- Encloses a 150 W xenon lamp, screens its ultraviolet and carries its fan. Users change the lamp from above.
- Datum: lamp axis at bench top; x right, y rearward, z up.
- Anode nut: 16 mm across, top at z 151, pulsed to 30 kV. Allow 1 kV/mm of air.
- A mirror stand inside reaches x 77, y -67.
- Bench threads: M4 at x 34.7 and 62.7, y -90.9 and 59.1.
- Right: a flat vented shield at x 86.5; M3 screws at y -90.9 and 59.1, z 29 and 179.
- Top: hatch underside at z 197.8, its left seam at x -32.3.
- Rear: the beam leaves at x 7.5, z 72, 26.6 mm wide, into a welded 32 mm tube.
- Left: 80 mm fan, holes 71.5 mm apart, above a box 109 mm high that ends at x -59.3.
- Also carries a thermostat, M12 cable gland, 10 mm grommet, M4 earth stud and switch bracket.
- 600 a year.

The shield and the hatch close two sides, so the house needs only three walls. I fold them from one blank of 1.2 mm steel, which is opaque, can be earthed and takes welds. It is coated black after welding.

- **Left and rear walls:** about 48 mm from the lamp's axis. Less the nut's 8 mm radius, that is 40 mm of air, where 30 kV asks for 30.
- **Front wall:** 80 mm from the axis, which clears the mirror stand by 13 mm.
- **Fan:** centred at z 151, level with the anode. Its lower edge, at 111 mm, just clears the 109 mm box. I estimate 25 m3/h, which 150 W warms by about 18 K.
- **Beam hole:** 28 mm, for a beam 26.6 mm wide.
- **Flanges:** 18 mm wide at the open side, turned outwards to take the shield. The feet turn outwards too, so their screws are reached from outside the house.
- **Top flange:** it turns inwards and passes 7 mm beyond the hatch's seam. At its bend it stops 5 mm short of each corner, to clear the corner's own bend. At that width throughout, it would leave a 5 mm long slit at each end of the seam, and ultraviolet would pass straight through towards the user. So from 10 mm inside the left wall onwards it widens to 0.4 mm from the front and rear walls. No light comes straight from the arc through that gap: at the rear, the nearer wall, it moves 48 mm sideways in 125 mm of height, which is 0.46 mm within the sheet's 1.2 mm.

The model, in OpenSCAD:

```openscad
// Lamp house, in the whole instrument's coordinates: the brief's datum lies at x 211.3, y -102.1, z 76.

$fn = 96;
eps = 0.01;

HALF_W = 305;
TOP = 275;
THIN = 1.2;
THICK = 2;
WALL = 3;
CEILING = TOP - THIN;
HATCH_X = 179;
PLINTH_LOW = 18;
PAN = PLINTH_LOW + WALL;
DECK = PAN + THICK;
POST_H = 45;
BENCH_T = 8;
AXIS = 72;
BENCH_LOW = DECK + POST_H;
BENCH = BENCH_LOW + BENCH_T;
GRATING_Y = 215;
EXCITER_X = 106;
SLIT_Y = -190;
SLIT_SPAN = 80;
SPREAD = atan2(SLIT_SPAN, -SLIT_Y);
ENTRANCE = [EXCITER_X + SLIT_SPAN, GRATING_Y + SLIT_Y, BENCH];
TO_LAMP = [sin(SPREAD), -cos(SPREAD), 0];
HOUSE_X = [163, HALF_W - THIN - 6];
HOUSE_Y = [-182, -54];  // 40 of air round the anode, for the igniter's 30 kV
HOUSE_SCREWS = [for (x = [246, 274], y = [HOUSE_Y[0] - 11, HOUSE_Y[1] + 11]) [x, y]];
SHIELD_SCREWS = [for (y = [HOUSE_Y[0] - 11, HOUSE_Y[1] + 11], z = [105, 255]) [y, z]];
FAN = [HOUSE_X[0] - THIN, (HOUSE_Y[0] + HOUSE_Y[1]) / 2, 227];
FAN_SCREWS = [for (u = [-35.75, 35.75], v = [-35.75, 35.75]) [FAN[1] + u, FAN[2] + v]];
GROMMET = [250, HOUSE_Y[1], 100];
GLAND = [260, HOUSE_Y[1] + THIN, 225];
HOUSE_EARTH = [286, HOUSE_Y[1], 140];
THERMOSTAT = [260, HOUSE_Y[0] - THIN, 248];
SNOUT = ENTRANCE + TO_LAMP * ((HOUSE_Y[1] + THIN - ENTRANCE[1]) / TO_LAMP[1]) + [0, 0, AXIS];
X = [1, 0, 0];
Y = [0, 1, 0];
Z = [0, 0, 1];

left = HOUSE_X[0];
right = HOUSE_X[1];
front = HOUSE_Y[0];
rear = HOUSE_Y[1];

// Flanges of one bend: axis, points, span
TABS = [
    ["x", [[front - 18, BENCH], [front, BENCH], [front, BENCH + 9]], [240, 289]],
    ["x", [[rear, BENCH + 9], [rear, BENCH], [rear + 18, BENCH]], [240, 289]],
    ["y", [[HATCH_X + 7, CEILING], [left - THIN, CEILING], [left - THIN, CEILING - 9]], [front + 5, rear - 5]]  // under the hatch's seam
];

function unit(v) = v / norm(v);
function flat(p) = [p[0], p[1]];

// A right-angled corner at p, rounded between the directions u and v.
function arc(p, u, v, r) =
    let (steps = $fn / 4)
    [for (i = [0 : steps])
        let (a = 90 * i / steps)
        p + r * (u * (1 - sin(a)) + v * (1 - cos(a)))];

// The points of a polygon; a third number rounds that corner.
function outline(points) =
    let (n = len(points))
    [for (i = [0 : n - 1])
        let (p = flat(points[i]),
             u = unit(flat(points[(i + n - 1) % n]) - p),
             v = unit(flat(points[(i + 1) % n]) - p),
             r = points[i][2])
        each (r > 0 ? arc(p, u, v, r) : [p])];

// Holes from each point, running that way.
module holes(points, way, d, depth) {
    for (p = points)
        translate(p)
            rotate([0, acos(way[2]), atan2(way[1], way[0])])
                translate([0, 0, -eps])
                    cylinder(d = d, h = depth + 2 * eps);
}

// A profile in the other two axes, extruded over a span of x, y or z.
module prism(axis, span) {
    length = span[1] - span[0];
    if (axis == "x")
        translate([span[0], 0, 0]) rotate([90, 0, 90]) linear_extrude(length) children();
    else if (axis == "y")
        translate([0, span[1], 0]) rotate([90, 0, 0]) linear_extrude(length) children();
    else
        translate([0, 0, span[0]]) linear_extrude(length) children();
}

// Folded sheet: the points follow one face, and the thickness lies to their left.
module strip(axis, points, t, span) {
    last = len(points) - 1;
    side = [for (i = [0 : last - 1])
        let (d = unit(points[i + 1] - points[i])) [-d[1], d[0]]];
    m = [for (i = [0 : last]) side[max(i - 1, 0)]];
    n = [for (i = [0 : last]) side[min(i, last - 1)]];
    bend = [for (i = [0 : last]) cross(m[i], n[i])];
    near = [for (i = [0 : last])
        [points[i][0], points[i][1], bend[i] == 0 ? 0 : bend[i] > 0 ? 2 * t : t]];
    far = [for (i = [last : -1 : 0])
        let (q = points[i] + (m[i] + n[i]) * t / (1 + m[i] * n[i]))
        [q[0], q[1], bend[i] == 0 ? 0 : bend[i] < 0 ? 2 * t : t]];
    prism(axis, span) polygon(outline(concat(near, far)));
}

// Room for a flange's bend, with a relief at each side.
module relief(axis, points, t, span) {
    deep = 3.5 * t;
    prism(axis, [span[0] - t, span[1] + t])
        translate(points[1]) square(2 * deep, center = true);
}

difference() {
    union() {
        difference() {
            strip("z", [[right, front - 18], [right, front], [left, front],
                        [left, rear], [right, rear], [right, rear + 18]], THIN, [BENCH, CEILING]);
            for (f = TABS) relief(f[0], f[1], THIN, f[2]);
        }
        for (f = TABS) strip(f[0], f[1], THIN, f[2]);
        // Past the corners' bends the top flange widens, to screen the seam from wall to wall
        strip("y", [[HATCH_X + 7, CEILING], [left + 10, CEILING]], THIN, [front + 0.4, rear - 0.4]);
    }
    holes([for (p = HOUSE_SCREWS) [p[0], p[1], BENCH]], Z, 5, THIN);
    holes([FAN], X, 75, THIN);
    holes([for (p = FAN_SCREWS) [FAN[0], p[0], p[1]]], X, 5.4, THIN);
    holes([for (p = SHIELD_SCREWS) [right, p[0], p[1]]], -X, 4.2, THIN);
    holes([SNOUT], -Y, 28, THIN);
    holes([HOUSE_EARTH], Y, 4, THIN);
    holes([GROMMET], Y, 10, THIN);
    holes([GLAND], -Y, 12.3, THIN);
    holes([THERMOSTAT], Y, 5.4, THIN);
}
```
